The grip of a hand-guided arm rolls about its own length on this spindle. Positions run from the outer face of the front bearing, positive toward the hand, in mm.

- Two ball bearings, 8 bore: from 0 to −3.5 and from −6.5 to −10. Their inner rings are Ø9.3 outside; nothing turning may touch the shields beyond.
- An O-ring between them rubs on the spindle for drag.
- A 1 mm shim ends at −11. An M3 × 0.5 screw with a 5 mm shank clamps there, must seat on the spindle, and carries the magnet of an angle sensor.
- Grip core: seating face at +2.3, with a Ø7 H7 bore 3.7 deep. It must stay fast on the spindle.
- Loads: 20 N sideways at +30.2; 50 N along the axis, toward the bearings.
- Indoors; 100 a year.

With a sensor magnet on its end, the spindle has to be non-magnetic, so it is turned from 316. The journal and its shoulder come first; the core's seat is then cut with the journal held in a collet, which keeps the two in line.

The journal is Ø7.99, free in the bearings, and 11 mm long. It ends level with the shim, so the screw seats on steel and does not squeeze the bearings; the shim is picked to suit.

Between bearing and core stands a Ø9.3 shoulder, 2.3 mm long. It matches the inner ring, clears the shield, and takes the 50 N thrust, so the press fit does not have to.

The core is pressed on a Ø7.03 seat, 3.5 mm long. The sideways push bends it there with 20 × 27.9 = 558 N mm, which is 32 × 558 / (π × 7.03³) = 16 MPa. The other end has the M3 thread, 6 mm deep.

The model, in CadQuery:

```python
"""Roll spindle, along z toward the hand. The front bearing's outer face, from which the brief measures, is at z = 4.5."""

import cadquery as cq

SEAM = 0.15
LEAD_IN = 0.3
MF128 = dict(bore=8, flange_t=0.8, inner=9.3)
PRESS = 0.03
SLIP = 0.01
SHANK_D = 3
SHANK_HOLE = 6
HOUSING_L = 7.2
BOSS_L = 3.7
ROLL_WELL = (14.2, 2.5)
ROLL_SHIM = (10, 1)  # behind the inner ring; picked to leave up to 0.05 of end play when the magnet screw seats on the spindle
CORE_LOOP = (9.8, 6.8)
CORE_SEAT = (7, 3.5)
REAR_BEARING = ROLL_WELL[1] - HOUSING_L - MF128["flange_t"]
FRONT_BEARING = BOSS_L + MF128["flange_t"]
ROLL_SEAT_R = (CORE_SEAT[0] + PRESS) / 2
ROLL_JOURNAL_R = (MF128["bore"] - SLIP) / 2
ROLL_END = REAR_BEARING - ROLL_SHIM[1]
ROLL_SPINDLE = [
    (ROLL_END, 0),
    (ROLL_END, ROLL_JOURNAL_R - LEAD_IN),
    (ROLL_END + LEAD_IN, ROLL_JOURNAL_R),
    (FRONT_BEARING, ROLL_JOURNAL_R),
    (FRONT_BEARING, MF128["inner"] / 2),
    (CORE_LOOP[1], MF128["inner"] / 2),
    (CORE_LOOP[1], ROLL_SEAT_R),
    (CORE_LOOP[1] + CORE_SEAT[1] - LEAD_IN, ROLL_SEAT_R),
    (CORE_LOOP[1] + CORE_SEAT[1], ROLL_SEAT_R - SEAM),
    (CORE_LOOP[1] + CORE_SEAT[1], 0),
]

spindle = (
    cq.Workplane("ZX")
    .polyline(ROLL_SPINDLE)
    .close()
    .revolve(360, (0, 0), (1, 0))
    .faces("<Z")
    .workplane(origin=(0, 0, ROLL_END))
    .hole(SHANK_D, SHANK_HOLE)
)

result = spindle
```
